The front glass of an outdoor floodlight must be sealed on both faces and must touch no metal, even at its edge. Glass: 200 mm square, 4 mm thick, 15 mm corner radius.

It sits between two metal frames that are screwed together until they meet. They leave 1.5 mm in front of the glass and 1.5 mm behind it. Round its edge they leave a space 204.4 mm square at the joint, a little less toward front and back. The clear opening in both frames is 187 mm square and must stay clear. The corners of both are rounded about the same centres as the glass's: the space's to 17.2 mm radius at the joint, the opening's to 8.5 mm.

The seal has to keep out water jets from -20 C up to a frame at about 85 C, and go on with the glass as one unit at assembly. One per light, 3,000 a year.

A single U-shaped ring, stretched over the glass's edge, seals both faces and keeps the glass off the metal. Silicone stays elastic from -20 to 85 C, and the ring is compression moulded.

Flat lips that filled the gap would take a large force to squeeze. So each lip is only 1 mm thick and carries a rounded bead, 2 mm wide and 1 mm high. Lip and bead together are 2 mm in a 1.5 mm gap: 25% squeeze, fixed by the frames when they meet. The 0.5 mm of free height beside the bead gives it room to bulge.

The web round the glass's edge is 1.5 mm thick. That makes the ring 203 mm square, with 0.7 mm to the frames at their joint. The lips end 0.3 mm outside the clear opening, where they don't show.

The model, in FreeCAD:

```python
"""Glass gasket. Stretched over the glass's edge: it seals both faces, and keeps the glass off the metal"""

import FreeCAD as App
import Part
from FreeCAD import Vector

INNER = 85                                  # centre of the rounded corners of glass, frames and gasket
WINDOW = 93.5
GLASS_HALF = 100
GLASS_T = 4
LIP = 1
LIP_BEAD = 1
BEAD_AT = 97
GASKET_WEB = 1.5


def is_level(edge):
    return abs(edge.Vertexes[0].Z - edge.Vertexes[-1].Z) < 1e-6


def square(half, thickness):
    """A square plate whose corners are rounded about (INNER, INNER)."""
    plate = Part.makeBox(2 * half, 2 * half, thickness, Vector(-half, -half, -thickness / 2))
    return plate.makeFillet(half - INNER, [e for e in plate.Edges if not is_level(e)])


def band(half, width, thickness):
    return square(half + width / 2, thickness).cut(square(half - width / 2, thickness))


bead = band(BEAD_AT, 2 * LIP_BEAD, GLASS_T + 2 * (LIP + LIP_BEAD))
bead = bead.makeFillet(LIP_BEAD - 0.15, [e for e in bead.Edges if is_level(e)])
web = square(GLASS_HALF + GASKET_WEB, GLASS_T + 2 * LIP).cut(
    square(WINDOW + 0.3, GLASS_T + 2 * LIP)
)
gasket = bead.fuse(web).cut(square(GLASS_HALF, GLASS_T)).removeSplitter()

result = gasket
Part.show(result)
```
